- Cuts one 6 mm filing hole through up to 20 sheets, a 2 mm stack; 400,000 a year.
- Datum: z = 0 at the die's face, on the punch's axis.
- Die: 6.03 mm. The chip must drop through it.
- Guides: 5.97 mm holes at z = 3 to 4.9 and z = 28.6 to 30.5.
- The paper gap reaches up to z = 3 and must be clear at rest.
- Driven both ways by a 3.5 mm cross pin, at z = 21.5 at rest and 13.35 at the bottom. The pin also keeps the punch from turning.
- At the bottom, the lever's plate is at z = 32 over the punch.
- Cutting force: 500 N at most, so the edge may not meet the whole ring at once.
- Life: 20,000 full stacks.

A hard edge and a close fit decide this part. It is C45, cropped and extruded slightly over size, drilled and notched while soft, then hardened and ground centreless to 5.94 mm. That leaves 0.03 mm in the guides and 0.045 mm a side in the die.

A 60 degree groove across the end leaves two points. They pierce first, and the cut then runs round the hole along the flanks. The groove is 3.45 mm deep with a 1.4 mm radius at its root, which spares the hardened steel a sharp notch. At the bottom the root is at least 1 mm below the die's face, even with the cross pin's play, so the cut is complete.

At rest the points stand 0.5 mm above the gap. The length of 35.2 mm brings the top level with the upper guide at the bottom of the stroke, still guided and 1.5 mm under the lever.

The 3.8 mm cross hole leaves 1.07 mm of steel on each side.

CAD program (CadQuery, mm):

```python
"""Punch. Stands on its two points; the groove's flanks bevel the cutting edge."""

from math import radians, sin, tan
import cadquery as cq

HOLE_D = 6
PUNCH_D = HOLE_D - 0.06
TABLE_Z = 15
PAPER_GAP = 3
PAD_Z = TABLE_Z + PAPER_GAP
ARM = 14
ARM_ANGLE = 21
PIVOT_Z = 31.5
DRIVE_Z = PIVOT_Z + ARM * sin(radians(ARM_ANGLE))
PIN_D = 3.5
PIN_PLAY = 0.3
PUNCH_L, PUNCH_CHAMFER = 35.2, 0.5
TIP_Z = PAD_Z + 0.5
GROOVE_W, GROOVE_ANGLE, GROOVE_R = 5.6, 60, 1.4

depth = GROOVE_W / 2 / tan(radians(GROOVE_ANGLE / 2))
groove = (
    cq.Workplane("YZ")
    .workplane(offset=-HOLE_D)
    .polyline([(-GROOVE_W / 2, 0), (GROOVE_W / 2, 0), (0, depth)])
    .close()
    .extrude(2 * HOLE_D)
    .edges(">Z")
    .fillet(GROOVE_R)
)
pin_hole = (
    cq.Workplane("YZ")
    .workplane(offset=-HOLE_D)
    .center(0, DRIVE_Z - TIP_Z)
    .circle((PIN_D + PIN_PLAY) / 2)
    .extrude(2 * HOLE_D)
)
punch = (
    cq.Workplane("XY")
    .circle(PUNCH_D / 2)
    .extrude(PUNCH_L)
    .faces(">Z")
    .edges()
    .chamfer(PUNCH_CHAMFER)
    .cut(groove)
    .cut(pin_hole)
)

result = punch
```
